Between a servo motor's shaft and the friction disc of its holding brake sits this hub. It passes the braking torque, 17 N m, while the disc slides along it by a few tenths.

Measured rearwards from the shaft shoulder (z = 0):
- Shaft: 24.98 mm, key 8 mm wide standing 3 mm proud, from z 1 to 21. A circlip holds the hub at z 22.
- Disc: 2 mm thick, clamped at z 18.4 to 20.5. Its hole is 38.15 mm square with 3 mm corners.
- A fixed plate with a 54 mm opening surrounds the hub at z 12 to 16.
- Play between disc and hub may let the shaft turn by 0.7 degrees at most.
- In assembly the disc comes over the hub from the rear, unseen, and may be 1 mm off centre: the three spacers round its rim leave it 0.5 mm at each, and twice that midway between two.

Yearly need: 3,000.

The disc's edges bear on the hub in narrow strips, so I choose C45, turned, with milled flats and a broached keyway.

The square is 38 mm, leaving 0.15 mm of play. Its corners are turned to 48 mm, which clears the plate's opening by 3 mm and leaves flats that reach 14.7 mm from their middle. The play then lets the shaft turn by 0.6 degrees in all. At 17 N m each of the four contacts carries about 290 N.

Only the last 10 mm is square. The front 12 mm is a plain 37 mm collar, which needs no milling.

The keyway points at a corner of the square, where at least 5 mm of metal remains round it; under a flat it would be 3.2 mm. In the collar there is 2.2 mm at the keyway's corners.

A 1.2 mm bevel on the rear flats and corners is wider than the disc's 1 mm error, so it guides the disc on.

CAD program (FreeCAD, mm):

```python
"""Brake hub."""

import FreeCAD as App
import Part
from FreeCAD import Vector

LEAD_IN = 0.5
HUB_SEAT_D = 25
HUB_KEY = (8, 7, 20, 4, 159, HUB_SEAT_D)
KEYWAY_DEPTH = 3.3
HUB_L = 22
HUB_SQUARE = 38
HUB_SQUARE_L = 10
HUB_CORNER_D = 48
HUB_BEVEL = 1.2  # on flats and corners; more than the spacers let the disc stray


def turned(points):
    """A solid revolved about z from a profile of (r, z) points."""
    corners = [Vector(r, 0, z) for r, z in points]
    profile = Part.Face(Part.makePolygon(corners + corners[:1]))
    return profile.revolve(Vector(0, 0, 0), Vector(0, 0, 1), 360)


bore, collar, corner, step = HUB_SEAT_D / 2, HUB_SQUARE / 2 - 0.5, HUB_CORNER_D / 2, HUB_L - HUB_SQUARE_L
hub = turned([
    (0, 0), (collar - LEAD_IN, 0), (collar, LEAD_IN), (collar, step), (corner, step),
    (corner, HUB_L - HUB_BEVEL), (corner - HUB_BEVEL, HUB_L), (0, HUB_L)])

square = Part.makeBox(HUB_SQUARE, HUB_SQUARE, 2 * HUB_L, Vector(-HUB_SQUARE / 2, -HUB_SQUARE / 2, -HUB_L))
top_edges = [e for e in square.Edges if abs(e.CenterOfMass.z - HUB_L) < 0.001]
square = square.makeChamfer(HUB_BEVEL, top_edges)

# The square's corners point along x and y
hub = hub.common(square).rotated(Vector(0, 0, 0), Vector(0, 0, 1), 45)

hub = hub.cut(turned([
    (0, 0), (bore + LEAD_IN, 0), (bore, LEAD_IN), (bore, HUB_L - LEAD_IN), (bore + LEAD_IN, HUB_L), (0, HUB_L)]))
keyway = Part.makeBox(bore + KEYWAY_DEPTH, HUB_KEY[0], HUB_L, Vector(0, -HUB_KEY[0] / 2, 0))
hub = hub.cut(keyway).removeSplitter()

result = hub
Part.show(result)
```
